- Closes the top of a stack of loose lapped boards in a hutch's door, under the top rail.
- Datum: this board's lower edge.
- Top rail: lower edge at 60 mm, with a groove 8 mm wide whose floor is at 72 mm.
- Stiles: 155 mm apart, with grooves 8 mm wide and 8 mm deep.
- The board below has a tongue 3.75 mm thick in the rear half of the thickness, up to 7.2 mm.
- As the stack dries and settles, this board's upper edge sinks by up to 2.4 mm; in a wet winter it rises by about 2.1 mm. It must neither leave the groove nor press on the rail.
- Outdoors. 6,000 a year.

The height is the whole question: too tall and the wet stack lifts the rail, too short and it drops out of the groove. At 68.5 mm the board enters the groove by 8.5 mm and leaves 3.5 mm above it. Settled, it still holds by 6.1 mm; swollen, it has 1.4 mm left.

It is cedar shiplap, 7.5 mm thick, moulded without a tongue so that its upper edge is plain and full thickness. The lower edge has a rebate, 8 mm high behind a front lip, which laps over the tongue below with 0.8 mm of room.

At 170 mm long it has 7.5 mm of grip in each stile and 0.5 mm of end play. No glue or nail holds it, since either would stop the movement. It is dipped before it goes in.

The part in FreeCAD (millimetres):

```python
"""Door top board."""

import FreeCAD as App
import Part
from FreeCAD import Vector

W = 35
SLOT = 8
GROOVE = 8
COVER = 72
BOARD_T, BOARD_GRIP, LAP = SLOT - 0.5, GROOVE - 0.5, 8
MID_GROOVE = 12
MID_ROOM = 3.5
OPENING_W = 230
OPENING_H = 285
GAP = 2.5
DOOR_W = OPENING_W - 2 * GAP
DOOR_H = OPENING_H - 2 * GAP
SLIVER = 14


def top_board(span, lower_rail, upper_rail, covered, depth, room):
    """The last board of a stack, ripped to leave its room to swell in the upper rail's groove."""
    height = upper_rail - lower_rail - W + GROOVE + depth - covered - room
    length = span + 2 * BOARD_GRIP
    rebate = Part.makeBox(length, LAP, BOARD_T, Vector(-length / 2, 0, -BOARD_T))
    return Part.makeBox(length, height, BOARD_T, Vector(-length / 2, 0, -BOARD_T / 2)).cut(rebate)


result = top_board(DOOR_W - 2 * W, W / 2, DOOR_H - W / 2, SLIVER + 2 * COVER, MID_GROOVE, MID_ROOM)
Part.show(result)
```
